- One of the two long walls of a pedestal that carries an industrial robot.
- Datum: middle of the pedestal at floor level, x along this wall, z up.
- Below: a steel sole frame, upper face at z 20.
- Above: a steel top plate, 890 × 760 mm, underside at z 375.
- At the ends: two steel cross walls, outer faces at x ±435, side edges at y ±362. This wall lies against those edges and closes the corners.
- Load: up to 30 kN downwards, spread along the wall, when the robot brakes sideways.
- Indoor factory floor.
- 600 a year.

The neighbours set the outline: 870 mm long to end flush with the cross walls, and 375 − 20 = 355 mm high. What remains is the plate and how it joins.

All neighbours are steel plate, so I choose S235, laser-cut and welded. At 8 mm thick, 30 kN over 870 × 8 mm is 4.3 MPa, while the plate would buckle at about 96 MPa. A 3 mm plate would carry 11.5 MPa and buckle at about 13.5, which leaves nothing for uneven load.

The outer face lies at y 370, 10 mm inside the top plate's edge, so a fillet weld fits there from outside. The wall has no holes and no bends. Its edges stay square for the welds, and it is painted after welding.

CAD program (CadQuery, mm):

```python
"""Pedestal side, drawn lying flat: x along the wall, y up it, z outward through its thickness.

The origin is the middle of the inner face, which stands at y 362, z 197.5 in the pedestal.
"""

import cadquery as cq

PEDESTAL = (890, 760)
PEDESTAL_H, PEDESTAL_TOP, PEDESTAL_WALL, PEDESTAL_SOLE = 400, 25, 8, 20
WELD_LAND = 10

WALL_H = PEDESTAL_H - PEDESTAL_TOP - PEDESTAL_SOLE
WALLS = (PEDESTAL[0] - 2 * WELD_LAND, PEDESTAL[1] - 2 * (WELD_LAND + PEDESTAL_WALL))

thickness = PEDESTAL_WALL

plate = cq.Workplane("XY").rect(WALLS[0], WALL_H).extrude(thickness)

result = plate
```
